Please design the bracket that holds two M8 stop bolts on the front of a rotary actuator. Origin on the shaft axis at the housing's front face; x right, z up, y outward.

The bolts stand upright at x ±35.5, y 11, with their tips at z -6. Each is 48 mm long under the head, is set by turning from below, and is locked by a nut 6.8 high. A lug comes down on one tip at a time with 810 N, about a million times a year, and the position must not creep.

The housing offers M8 threads at x ±47.5, z -29.5 and holes for 5 mm dowels at x ±25, z -33, 6 mm deep. A 60 mm pilot, 3 high, stands on the axis. In front of it a 60 mm disc turns between y 4 and 17, and its lugs come down to z -6. Stay within x ±60 and y 20. Volume is 400 a year.

The bolts must not wear their threads loose, so I choose steel, C45 milled from plate and blackened, and give each bolt 31 mm of thread, nearly four diameters. The plate runs from z -10, 4 mm under the landed lugs, to z -41. Below it the 6.8 mm nut still leaves about 6 mm to the bolt's head for adjustment.

It is 112 mm wide to take the housing's M8 threads, and 17 thick, which leaves 2 mm of steel in front of each bolt thread. A saddle of 61 mm diameter clears the disc by 0.5 mm.

Two M8 screws at about 16 kN each hold 2 × 16 × 0.12 = 3.8 kN by friction, well over 810 N. Two dowels pressed 7 mm into the back keep the position when the plate has been off. The screw heads are sunk, and the upper corners are cut off by 12 mm.

The model, in build123d:

```python
"""Stop plate. The origin is the brief's, but here y points up and z outward from the housing."""

from math import radians, tan
from build123d import *

M8 = (8, 1.25, 6.8)
DRILL_POINT = 140
REAM_STOCK, REAM_SHORT = 0.2, 0.6  # the drill under a reamer: so much thinner, so much deeper
SCREW_SEAT = {5: (5.5, 9.5, 5.2), 6: (6.6, 11, 6.3), 8: (9, 14, 8.2)}  # hole, counterbore, its depth
LEAD_IN = 0.5
MOUNT_W = 95
MOUNT_H = 59
DOWEL_TIGHT_L = 7
DOWEL_TIGHT_D = 4.98
PLATE_W, PLATE_T, PLATE_TOP, PLATE_BOTTOM, PLATE_CORNER, SADDLE_D = 112, 17, -10, -41, 12, 61
PLATE_DOWEL_X = 25
PLATE_DOWEL_Z = -33
STOP_X = 35.5
STOP_OUT = 11
MOUNT_SPOTS = [(x * MOUNT_W / 2, z * MOUNT_H / 2) for z in (-1, 1) for x in (-1, 1)]
PLATE_DOWEL_SPOTS = [(-PLATE_DOWEL_X, PLATE_DOWEL_Z), (PLATE_DOWEL_X, PLATE_DOWEL_Z)]


def half_section(outside, inside=None):
    inside = inside or [(0, outside[0][1]), (0, outside[-1][1])]
    with BuildSketch(Plane.XZ) as section:
        Polygon(*[(d / 2, z) for d, z in outside + inside[::-1]], align=None)
    return section.sketch


def point_length(d, point=DRILL_POINT):
    return d / 2 / tan(radians(point / 2))


def reamer_drill(d):
    return round(d - REAM_STOCK, 1)


def drilled(d, depth, point=DRILL_POINT):
    """A blind hole with its drill point, down from z = 0."""
    with BuildPart() as hole:
        revolve(half_section([(0, -depth - point_length(d, point)), (d, -depth), (d, 0)], [(0, 0)]), Axis.Z)
    return hole.part


def reamed(d, depth):
    with BuildPart() as hole:
        add(drilled(reamer_drill(d), depth + REAM_SHORT))
        Cylinder(d / 2, depth, align=DOWN)
    return hole.part


def screw_seats(size):
    hole, well, depth = SCREW_SEAT[size]
    CounterBoreHole(hole / 2, well / 2, depth)


DOWN = (Align.CENTER, Align.CENTER, Align.MAX)
CUT = Mode.SUBTRACT


def plate_outline():
    with BuildSketch() as outline:
        with Locations((0, PLATE_TOP)):
            Rectangle(PLATE_W, PLATE_TOP - PLATE_BOTTOM, align=(Align.CENTER, Align.MAX))
        chamfer(outline.vertices().group_by(Axis.Y)[-1], PLATE_CORNER)
        Circle(SADDLE_D / 2, mode=CUT)
    return outline.sketch


with BuildPart() as plate:
    extrude(plate_outline(), PLATE_T)
    chamfer(plate.edges().group_by(Axis.Z)[-1], LEAD_IN)
    with Locations(Plane.XY.offset(PLATE_T)), Locations(*MOUNT_SPOTS[:2]):
        screw_seats(8)
    with Locations(Plane.XZ.offset(-PLATE_BOTTOM)), Locations((-STOP_X, STOP_OUT), (STOP_X, STOP_OUT)):
        Hole(M8[0] / 2)
    with Locations(*PLATE_DOWEL_SPOTS), Locations(Rot(180, 0, 0)):
        add(reamed(DOWEL_TIGHT_D, DOWEL_TIGHT_L), mode=CUT)

result = plate.part
```
